The last wheel in a floor robot's gearbox must turn the upright drive shaft at about 126 rpm and hold on it when the motor stalls at 0.1 N m. Its shaft is 3 mm steel, knurled to 3.1 mm over 5 mm, with a collar 4.6 mm across and 1.0 mm high at the lower end of the gear's place; bearing seats leave 7.4 mm of height, starting 0.2 mm below the collar. A 14-tooth pinion, module 0.5, 20 degrees, shifted by +0.3, drives it at a centre distance of 16 mm for a ratio of 3.57, and from 4 mm above the collar's lower face a larger wheel on the pinion's centre sweeps to within 3.65 mm of the shaft's axis. Greased and enclosed, 100,000 a year.

The stall torque has to pass through both the teeth and the grip on the shaft. The ratio and centre distance give 50 teeth, shifted by -0.3. At a pitch radius of 12.5 mm they carry 100 / 12.5 = 8 N. Over a 3 mm face that is about 8 / (3 x 0.5 x 0.3) = 18 MPa, well within moulded acetal.

The gear is pressed on. Its bore is 2.94 mm, and the knurl bites into it over 5 mm. The stall torque gives 100 / 1.55 = 65 N there, spread over 49 mm², or 1.3 MPa.

A boss lengthens the bore to 6 mm, from the top of the collar to the top of the 7 mm high gear. It is 5.6 mm across at the top and under 2.9 mm in radius at its root, so the wheel that sweeps past clears it by more than 0.7 mm. A pocket in the underside takes the shaft's collar, which sets the height when the gear is pressed home. The disc is cored to a 1.4 mm web to mould evenly.

CAD program (build123d, mm):

```python
"""Output gear."""

import math
from build123d import *

DRAFT = 1.0
LEAD_IN = 0.3
BOSS = 5.6
MODULE, SHIFT, BACKLASH, PRESSURE_ANGLE = 0.5, 0.3, 0.1, 20.0
STAGES = [(12, 40), (12, 48), (14, 50)]
GEAR_FACE = 3.0
GEAR_H = 7.0
GEAR_WEB = 1.4
PRESS = 0.06
SHAFT_D = 3.0
COLLAR_D = 4.6
COLLAR_L = 1.0
UP = (Align.CENTER, Align.CENTER, Align.MIN)


def polar(r, degrees):
    return r * math.cos(math.radians(degrees)), r * math.sin(math.radians(degrees))


def lean(height, degrees=DRAFT):
    """How far a drafted wall moves over that height."""
    return abs(height) * math.tan(math.radians(degrees))


def half_section(*points):
    """A half section through the axis, as (radius, height) corners."""
    with BuildSketch(Plane.XZ) as half:
        Polygon(*points, align=None)
    return half.sketch


def pegs(places, d, tip, root, mode=Mode.ADD, draft=DRAFT):
    """Upright bosses or holes, d across at the height tip and widening toward the height root."""
    ends = (d / 2, d / 2 + lean(root - tip, draft))
    with Locations(*[(x, y, min(tip, root)) for x, y in places]):
        if draft:
            Cone(*(ends if tip < root else ends[::-1]), abs(root - tip), align=UP, mode=mode)
        else:
            Cylinder(d / 2, abs(root - tip), align=UP, mode=mode)


def holes(places, d, bottom, mouth, lead_in=LEAD_IN):
    """Cored holes with a chamfer at the mouth."""
    pegs(places, d, bottom, mouth, Mode.SUBTRACT, 0)
    if lead_in:
        pegs(places, d, mouth + math.copysign(lead_in, bottom - mouth), mouth, Mode.SUBTRACT, 45)


CENTRE = [(0.0, 0.0)]


def flank(module, teeth, shift):
    """Radius and half angle of an involute tooth at its root, at the start and middle of its flank, and at its tip."""
    pitch, angle = module * teeth / 2, math.radians(PRESSURE_ANGLE)
    base, root, tip = pitch * math.cos(angle), pitch + module * (shift - 1.25), pitch + module * (shift + 1)
    involute = lambda r: math.tan(math.acos(base / r)) - math.acos(base / r)
    thickness = module * (math.pi / 2 + 2 * shift * math.tan(angle)) - BACKLASH * module / MODULE / 2
    half = lambda r: thickness / (2 * pitch) + involute(pitch) - involute(r)
    start = max(base, root + 0.3 * module)
    foot = (half(start) * start + 0.12 * module) / root
    return [(root, foot), *[(r, half(r)) for r in (start, (start + tip) / 2, tip)]]


def toothed(teeth, pinion, z=0.0):
    """A spur gear's outline. A pinion has a tooth toward -y, a wheel a gap toward +y."""
    points, step, edges = flank(MODULE, teeth, SHIFT if pinion else -SHIFT), 360 / teeth, []
    at = lambda k, i, side: Vector(*polar(points[i][0], (-90 if pinion else 90 + step / 2) + k * step + side * math.degrees(points[i][1])), z)
    for k in range(teeth):
        edges += [Edge.make_line(at(k, 0, -1), at(k, 1, -1)), Edge.make_three_point_arc(at(k, 1, -1), at(k, 2, -1), at(k, 3, -1)),
                  Edge.make_line(at(k, 3, -1), at(k, 3, 1)), Edge.make_three_point_arc(at(k, 3, 1), at(k, 2, 1), at(k, 1, 1)),
                  Edge.make_line(at(k, 1, 1), at(k, 0, 1)), Edge.make_line(at(k, 0, 1), at(k + 1, 0, -1))]
    return Face(Wire(edges))


def wheel_blank(teeth):
    """A wheel on z = 0, cored from above to an even web."""
    rim = flank(MODULE, teeth, -SHIFT)[0][0] - GEAR_WEB
    with BuildPart() as wheel:
        extrude(toothed(teeth, False), GEAR_FACE, dir=(0, 0, 1))
        revolve(half_section((4.4, GEAR_FACE), (4.6, GEAR_WEB), (rim - 0.2, GEAR_WEB), (rim, GEAR_FACE)), Axis.Z, mode=Mode.SUBTRACT)
    return wheel.part


with BuildPart() as gear:
    add(wheel_blank(STAGES[2][1]))
    pegs(CENTRE, BOSS, GEAR_H, GEAR_FACE)
    holes(CENTRE, COLLAR_D + 0.3, COLLAR_L, 0, 0)
    holes(CENTRE, SHAFT_D - PRESS, GEAR_H, COLLAR_L)

result = gear.part
```
